This part carries one side's running gear in a 12.5 t machinery skate: two wheel axles, an idler, a pinion and its gearmotor. Measure from the floor below the idler, y along, z up.

Axles (seat 42, head 50 × 4 at the back) at y = ±84, z = 67.5. Idler pin, 36, at y = 0, z = 67.5. Pinion bearing, 47 outside, at y = −156.4, z = 86.9; the gearbox sits behind it with a ring pilot, 80 × 3 with a 66 bore, and four M10 on 100. A gear cover closes the front, where gears run close to your face; the idler pin and a 10 dowel place it, and five M8 from behind and two from the front hold it. The frame offers seats at y = ±84, z = 152.5, and a rough welded web behind, with shims between. Two 20 mm ribs cross at y = ±30, undersides at z = 110.

Each axle pushes up with 10 kN here, or 20 kN in a turn, and sideways with up to 21 kN. If a load on the 320 turntable tips the skate, this part must catch it, yet clear a 1:10 ramp. 600 a year.

Gear centres matter most, so every bore is finished in one set-up in a single 15 mm S355 plate. The outline is plasma-cut first, with stock in the bores and on the ears.

Two ears, 24 wide, rise to the frame's seats. 20 kN on 24 × 15 is about 56 MPa. Notches down to z = 107 pass 3 below the ribs, and are wider on the outer side for the weld beads. Eight M10 threads pull the plate against the shims.

The axle heads sit in recesses 4.5 deep, half a millimetre below the back face, so they touch neither the web nor the gearbox, whose 120 square flange lies on that face and reaches 13 over one of them. The gearbox screws are countersunk from the front, because the cover's joint face and one gear lie over them. The gearbox pilot fits a ring groove round the bearing bore.

The lower edge is the catcher. It runs 9 above the floor and rises to 14 at skids that reach y = ±190, beyond the turntable's 160 radius. On a 1:10 ramp the floor rises about 10 there, so they clear it.

The part in CadQuery (millimetres):

```python
"""Gear plate, drawn lying flat: x and y here are the skate's y and z, and z runs from the back face (0) to the front (15)."""

from math import cos, radians, sin
import cadquery as cq

FRAME_TOP = 163
PLATE = 12
SHIM_PITCH = 30
SEAT_SUNK = 1.5
RIB_Y = 30
RIB_T = 20
BEAD = 11
ROOF_Z = FRAME_TOP - PLATE
LEAD = 0.5  # lead-in chamfer of bores and spigots
WHEEL_D = 135
AXLE_Z = WHEEL_D / 2
MODULE = 3
SHIFT = 0.3
GEAR_TEETH, PINION_TEETH, IDLER_TEETH = 32, 18, 24
GEAR_TIP = MODULE * (GEAR_TEETH + 2 - 2 * SHIFT)
AXLE_Y = MODULE * (GEAR_TEETH + IDLER_TEETH) / 2
PINION_REACH, PINION_RISE = MODULE * (GEAR_TEETH + PINION_TEETH) / 2, 15
MOTOR_Y = -AXLE_Y - PINION_REACH * cos(radians(PINION_RISE))
MOTOR_Z = AXLE_Z + PINION_REACH * sin(radians(PINION_RISE))
PRESS = 0.03
SPIGOT_PLAY = 0.1
CASE_PLATE = 15
TIP_ROOM = 1.2
CASE_WALL = 6.2
CASE_TOP = 126
CASE_END = 58
EAR_L = 24
CASE_R = round(GEAR_TIP / 2 + TIP_ROOM + CASE_WALL, 1)  # round an axle
KEEL, KEEL_Y, SKID_Y, SKID_Z, SKID_H = 9, 135, 190, 14, 30  # the plate's lower edge stands proud of the cover and runs out into a skid at each end
NOTCH_W, NOTCH_Z, NOTCH_R = 34, 107, 9.5  # where a rib crosses the case
AXLE_SEAT_D = 42
AXLE_HEAD_D = 50
AXLE_HEAD_T = 4
AXLE_SUNK = 0.5
DRAWN_CUP_D = 47
IDLER_NOSE_D = 36
DOWEL_D = 10
END_SCREW_R = 47
FRAME_PCD = 100
PILOT_D = 80
PILOT_BORE = 66
PILOT_H = 3
CLEAR = {3: 3.4, 4: 4.5, 5: 5.5, 6: 6.6, 8: 9, 10: 10.5}
SUNK_HEAD = {8: 17.9, 10: 22.4}  # ISO 10642


def circle_of(d, n, start=0):
    """n places on a pitch circle."""
    return [(d / 2 * cos(radians(start + 360 * k / n)), d / 2 * sin(radians(start + 360 * k / n))) for k in range(n)]


AXLES = [(-AXLE_Y, AXLE_Z), (AXLE_Y, AXLE_Z)]
IDLER_AT, PINION_AT = (0, AXLE_Z), (MOTOR_Y, MOTOR_Z)
SHIM_PLACES = [(i * y, z, i * lean) for i in (1, -1) for y, z, lean in ((71, 116, 53), (67, 28, 0))]
MOUNT_SCREWS = [(y + j * SHIM_PITCH / 2 * cos(radians(lean)), z + j * SHIM_PITCH / 2 * sin(radians(lean))) for y, z, lean in SHIM_PLACES for j in (1, -1)]
CASE_SCREWS = [(0, 117), (33, 24), (-33, 24), (128, 112), (128, 23)]
END_SCREWS = [(MOTOR_Y, MOTOR_Z + i * END_SCREW_R) for i in (1, -1)]
DOWEL_AT = (MOTOR_Y - END_SCREW_R, MOTOR_Z)
GEARBOX_THREADS = circle_of(FRAME_PCD, 4, 45)
GEARBOX_BOLTS = [(MOTOR_Y + y, MOTOR_Z + z) for y, z in GEARBOX_THREADS]


def rounded(corners):
    """A polygon of (x, y, radius) corners, as a sketch."""
    points = [corner[:2] for corner in corners]
    outline = cq.Sketch().polygon([*points, points[0]])
    for x, y, radius in corners:
        if radius:
            outline = outline.reset().vertices(cq.selectors.NearestToPointSelector((x, y, 0))).fillet(radius)
    return outline.reset()


def gear_plate_outline(stock=0.0):
    """stock is left on the ears for milling. The skids reach past the disc's rim, and catch the skate if a load bears outside the axles."""
    front, rear, top, ear = MOTOR_Y - CASE_END, AXLE_Y + CASE_R + 0.5, MOTOR_Z + CASE_END, ROOF_Z + SEAT_SUNK + stock
    outer, inner = RIB_Y + RIB_T / 2 + BEAD, RIB_Y - NOTCH_W / 2
    half = [(AXLE_Y + EAR_L / 2, top, 0), (AXLE_Y + EAR_L / 2, ear, 0), (AXLE_Y - EAR_L / 2, ear, 0), (AXLE_Y - EAR_L / 2, top, 0), (outer, CASE_TOP, 6),
            (outer, NOTCH_Z, NOTCH_R), (inner, NOTCH_Z, NOTCH_R), (inner, CASE_TOP + 3, 6)]
    return rounded([(-SKID_Y, SKID_Z, 20), (-KEEL_Y, KEEL, 0), (KEEL_Y, KEEL, 0), (SKID_Y, SKID_Z, 6), (SKID_Y, SKID_H, 6), (rear, AXLE_Z, 12), (rear, CASE_TOP, 12),
                    *half, *[(-y, z, r) for y, z, r in half[::-1]], (front, top, 20), (front, SKID_H, 20)])


PILOT_GROOVE = (PILOT_BORE - 2, PILOT_D + SPIGOT_PLAY / 2, PILOT_H + 0.5)  # inside, outside, depth
PLATE_BORES = [*[(at, AXLE_SEAT_D) for at in AXLES], (IDLER_AT, IDLER_NOSE_D), (PINION_AT, DRAWN_CUP_D - PRESS), (DOWEL_AT, DOWEL_D - PRESS)]

BACK = cq.Workplane("XY")
BACK_INWARD = cq.Workplane("YX")  # holes drilled from the back face; its x and y are swapped
FRONT = cq.Workplane("XY", origin=(0, 0, CASE_PLATE))

plate = (
    cq.Workplane("XY")
    .placeSketch(gear_plate_outline())
    .extrude(CASE_PLATE)
    .copyWorkplane(BACK)
    .pushPoints(AXLES)
    .circle(AXLE_HEAD_D / 2 + 0.25)
    .cutBlind(AXLE_SUNK + AXLE_HEAD_T)
    .copyWorkplane(BACK_INWARD)
    .pushPoints([(z, y) for y, z in CASE_SCREWS])
    .cskHole(CLEAR[8], SUNK_HEAD[8], 90)
    .copyWorkplane(BACK)
    .pushPoints([PINION_AT])
    .circle(PILOT_GROOVE[1] / 2)
    .circle(PILOT_GROOVE[0] / 2)
    .cutBlind(PILOT_GROOVE[2])
)
for at, d in PLATE_BORES:
    plate = plate.copyWorkplane(FRONT).pushPoints([at]).cskHole(d, d + 2 * LEAD, 90)
plate = plate.copyWorkplane(FRONT).pushPoints(GEARBOX_BOLTS).cskHole(CLEAR[10], SUNK_HEAD[10], 90)
for places, d in ((MOUNT_SCREWS, 10), (END_SCREWS, 8)):
    plate = plate.copyWorkplane(FRONT).pushPoints(places).hole(d)

result = plate
```
